- Last gear of a micro servo: it turns the output shaft, and keeps that shaft from being pulled out upward.
- Datum: the lower end of the shaft, z up.
- Shaft: brass, with a round seat of 3.215 h6 and two flats 2.61 apart, up to a 3.99 shoulder at z 1.85. The wheel is pressed on with anaerobic retaining compound, which cures before the gears are greased.
- Above: a ball bearing from z 1.95, whose inner ring is 4.8 across. Only that ring may be touched.
- Driven by a pinion of 7 leaves, module 0.3, 25°, profile shift 0.45, tip 2.87, on an axis 4.294 away, with leaves from −0.25 to 1.85. Ratio 22:7.
- Room: a 7.02 bore; another wheel turns 0.25 below the datum.
- Load: 0.127 N m at stall, 200 rpm, greased.
- 1,500 a year.

At a base radius of 2.99 mm, 0.127 N m presses the teeth with 42 N. A face of 1.75 mm nearly fills the height and brings the pressure to about 1,700 MPa at the pitch point. That calls for a hard surface, so the wheel is 16MnCr5, turned, broached, hobbed and case-hardened.

It has 22 teeth with a shift of −0.63 to suit the centre distance. The tip is 6.86 mm across and clears the bore by 0.08 mm.

A 4.6 mm hub stands 0.1 mm above the teeth. It meets only the bearing's inner ring, with 0.1 mm of float, and since it is smaller than the tooth roots the hob passes over it.

The hole is 3.2 mm round and 2.6 mm across its flats. The flats carry the torque. The round has 0.015 mm of interference at most; with the hole to H6 and the seat to h6, 0.008 mm each, it can fall to nothing, so the retaining compound is needed to resist a pull on the shaft. A 0.1 mm countersink clears the radius at the shaft's shoulder.

The part in CadQuery (millimetres):

```python
"""Output wheel. Pressed on the flats of the output shaft, against its shoulder"""

import math
import cadquery as cq

MODULE, PRESSURE_ANGLE, BACKLASH, ROOT_ROUND = 0.3, 25, 0.01, 0.07
WHEELS = {1: (14, -0.6, 4.49), 2: (22, -1.05, 6.59), 3: (23, -1.1, 6.8), 4: (22, -1.05, 6.55), 5: (22, -0.63, 6.86)}
SEAT_CHAMFER = 0.1  # at the mouth of each wheel's hole; it clears the radius at the shoulder of the seat
WHEEL_Z = {1: (13.65, 14.05), 2: (14.3, 14.7), 3: (14.95, 15.45), 4: (15.7, 16.4), 5: (16.65, 18.4)}
PINION_Z = {0: (13.45, 14.05), 1: (13.55, 16.55), 2: (14.2, 15.6), 3: (13.9, 16.65), 4: (15.6, 18.5)}
END_FLOAT = 0.1


def involute(angle):
    return math.tan(angle) - angle


def polar(radius, degrees):
    angle = math.radians(degrees)
    return radius * math.cos(angle), radius * math.sin(angle)


def root_d(gear):
    return MODULE * (gear[0] - 2.5 + 2 * gear[1])


WHEEL_SEAT_D = 3.2
WHEEL_FLATS = 2.6
SHOULDER_D = 4.6
BEARING_Z = PINION_Z[4][1] + END_FLOAT
SHOULDER_Z = BEARING_Z - END_FLOAT


def gear_outline(gear):
    """Involute teeth, the first one on +x."""
    teeth, shift, full_d = gear
    alpha = math.radians(PRESSURE_ANGLE)
    base, tip, root = MODULE * teeth / 2 * math.cos(alpha), full_d / 2, root_d(gear) / 2
    foot = root + ROOT_ROUND
    start = max(base, foot)

    def flank(radius, middle, side):
        half = (math.pi / 2 + 2 * shift * math.tan(alpha) - BACKLASH / MODULE) / teeth + involute(alpha) - involute(math.acos(base / max(radius, start)))
        return polar(radius, middle + side * math.degrees(half))

    radii, step = [start + (tip - start) * t for t in (0, 0.15, 0.5, 1)], 360 / teeth
    outline = cq.Workplane("XY").moveTo(*flank(start, 0, -1))
    for k in range(teeth):
        at = k * step
        outline = (
            outline
            .spline([flank(r, at, -1) for r in radii[1:]], includeCurrent=True)
            .threePointArc(polar(tip, at), flank(tip, at, 1))
            .spline([flank(r, at, 1) for r in radii[-2::-1]], includeCurrent=True)
        )
        if foot < base:
            outline = outline.lineTo(*flank(foot, at, 1))
        outline = outline.threePointArc(polar(root, at + step / 2), flank(foot, at + step, -1))
        if foot < base:
            outline = outline.lineTo(*flank(start, at + step, -1))
    return outline.close()


z0, z1 = WHEEL_Z[5]
height = SHOULDER_Z - z0
mouth = WHEEL_SEAT_D / 2 + SEAT_CHAMFER  # radius of the countersink in the upper face

socket = (
    cq.Workplane("XY")
    .circle(WHEEL_SEAT_D / 2)
    .extrude(height)
    .intersect(cq.Workplane("XY").box(WHEEL_FLATS, 2 * WHEEL_SEAT_D, height, centered=(True, True, False)))
)
countersink = (
    cq.Workplane("XZ")
    .polyline([(0, height - mouth), (mouth, height), (0, height)])
    .close()
    .revolve(360, (0, 0), (0, 1))
)

result = (
    gear_outline(WHEELS[5])
    .extrude(z1 - z0)
    .union(cq.Workplane("XY").circle(SHOULDER_D / 2).extrude(height))
    .cut(socket)
    .cut(countersink)
)
```
